This is the last gear in the drive of a small tracked vehicle. It turns the differential's housing.

- Mating pinion: module 1.5, 17 teeth, 20 degree pressure angle, 16 mm wide, hardened. Centre distance 85.5 mm.
- The differential's housing centres the gear on a 73.96 mm spigot. Two flanges of 100 mm diameter clamp it from both sides with six M6 screws on an 88 mm circle.
- The gear case leaves a round room of 153 mm diameter.
- Torque: 54 N m for long periods, 107 N m for 10 s, both ways, at 133 rpm.
- Grease for life, with starts at -30 °C.

Weight counts. 200 a year.

The centre distance fixes the teeth: 2 x 85.5 / 1.5 - 17 = 97. The outside is then 148.5 mm, 2 mm clear of the case all round.

Peak tooth force is 107 N m / 72.75 mm = 1,470 N. With a 14 mm face, contact pressure is about 1,040 MPa. Soft steel would pit, so the gear is 16MnCr5, case-hardened. The face is 2 mm narrower than the pinion, so small errors along the shaft don't cost contact.

It is turned from hollow bar, drilled and hobbed. The bore is ground to 74 mm after hardening, because heat treatment moves it and it centres the teeth.

Six 6.6 mm holes take the screws. Twelve 11 mm holes on a 114 mm circle, outside the flanges, save about 125 g. They leave 8 mm of rim under the teeth, more than five modules.

CAD program (FreeCAD, mm):

```python
"""Ring gear."""

import math
import FreeCAD as App
import Part
from FreeCAD import Vector

CLEAR = {3: 3.2, 4: 4.5, 5: 5.5, 6: 6.6, 8: 9, 16: 17}
EDGE = 0.5
M2 = 1.5
Z_RING = 97
BACKLASH = 0.08
RING_W = 14
RING_HOLE_D = 11
RING_HOLE_PCD = 114
RING_HOLE_COUNT = 12
CARRIER_D = 74
CARRIER_PCD = 88
CARRIER_SCREWS = 6


def polar(r, angle, centre=(0, 0)):
    return Vector(centre[0] + r * math.cos(math.radians(angle)), centre[1] + r * math.sin(math.radians(angle)), 0)


def circle_of(pcd, count, start=0, centre=(0, 0)):
    return [polar(pcd / 2, start + 360 * k / count, centre) for k in range(count)]


def drill(d, depth, top):
    """A hole down from top."""
    return Part.makeCylinder(d / 2, depth, top, Vector(0, 0, -1))


def stepped(start, *steps, bore=False, edge=EDGE):
    """The (r, z) outline of a shaft or bore from its (diameter, end) steps, with every standing edge chamfered."""
    inward, points = edge if bore else -edge, []
    for k, (d, end) in enumerate(steps):
        stands = [not 0 <= n < len(steps) or (steps[n][0] - d) * inward > 0 for n in (k - 1, k + 1)]
        room = [not 0 <= n < len(steps) or abs(steps[n][0] - d) > 2 * edge for n in (k - 1, k + 1)]
        points += [(d / 2 + inward, start), (d / 2, start + edge)] if edge and stands[0] and room[0] else [(d / 2, start)]
        points += [(d / 2, end - edge), (d / 2 + inward, end)] if edge and stands[1] and room[1] else [(d / 2, end)]
        start = end
    return points


def half_section(outside):
    """The face that is revolved about z."""
    inside = [(0, outside[0][1]), (0, outside[-1][1])]
    points = [Vector(r, 0, z) for r, z in outside + inside[::-1]]
    return Part.Face(Part.makePolygon(points + points[:1]))


def flank_angle(m, teeth, r, backlash=BACKLASH):
    """Half the angle that an involute tooth takes up at radius r."""
    involute, base = lambda a: math.tan(a) - a, m * teeth / 2 * math.cos(math.radians(20))
    return math.degrees((math.pi * m / 2 - backlash) / (m * teeth) + involute(math.radians(20)) - involute(math.acos(min(base / r, 1))))


def spline(points):
    curve = Part.BSplineCurve()
    curve.interpolate(points)
    return curve.toShape()


def spur_section(m, teeth):
    root, tip, edges = m * (teeth / 2 - 1.25), m * (teeth / 2 + 1), []
    foot = max(m * teeth / 2 * math.cos(math.radians(20)), root + 0.3 * m)
    radii, blend = [foot + (tip - foot) * (k / 5) ** 1.5 for k in range(6)], math.degrees(0.2 * m / root)
    for at in (360 * k / teeth for k in range(teeth)):
        rise, fall = ([polar(root, at + s * (flank_angle(m, teeth, foot) + blend))] + [polar(r, at + s * flank_angle(m, teeth, r)) for r in radii] for s in (-1, 1))
        following = polar(root, at + 360 / teeth - flank_angle(m, teeth, foot) - blend)
        edges += [spline(rise), Part.Arc(rise[-1], polar(tip, at), fall[-1]).toShape()]
        edges += [spline(fall), Part.Arc(fall[0], polar(root, at + 180 / teeth), following).toShape()]
    return Part.Face(Part.Wire(edges))


def gear_edges(bore, start, end):
    """The bore of a gear, with its lead-ins."""
    return half_section(stepped(start, (bore, end), bore=True)).revolve(Vector(0, 0, 0), Vector(0, 0, 1), 360)


RING_SCREWS, RING_HOLES = circle_of(CARRIER_PCD, CARRIER_SCREWS, 180 / CARRIER_SCREWS), circle_of(RING_HOLE_PCD, RING_HOLE_COUNT, 180 / RING_HOLE_COUNT)

section = spur_section(M2, Z_RING)
upper = section.extrude(Vector(0, 0, RING_W / 2))
lower = section.extrude(Vector(0, 0, -RING_W / 2))
gear = upper.fuse(lower).removeSplitter()
gear = gear.cut(gear_edges(CARRIER_D, -RING_W / 2, RING_W / 2))
top = Vector(0, 0, RING_W / 2)
holes = [drill(CLEAR[6], RING_W, p + top) for p in RING_SCREWS]
holes += [drill(RING_HOLE_D, RING_W, p + top) for p in RING_HOLES]
gear = gear.cut(holes)

result = gear
Part.show(result)
```
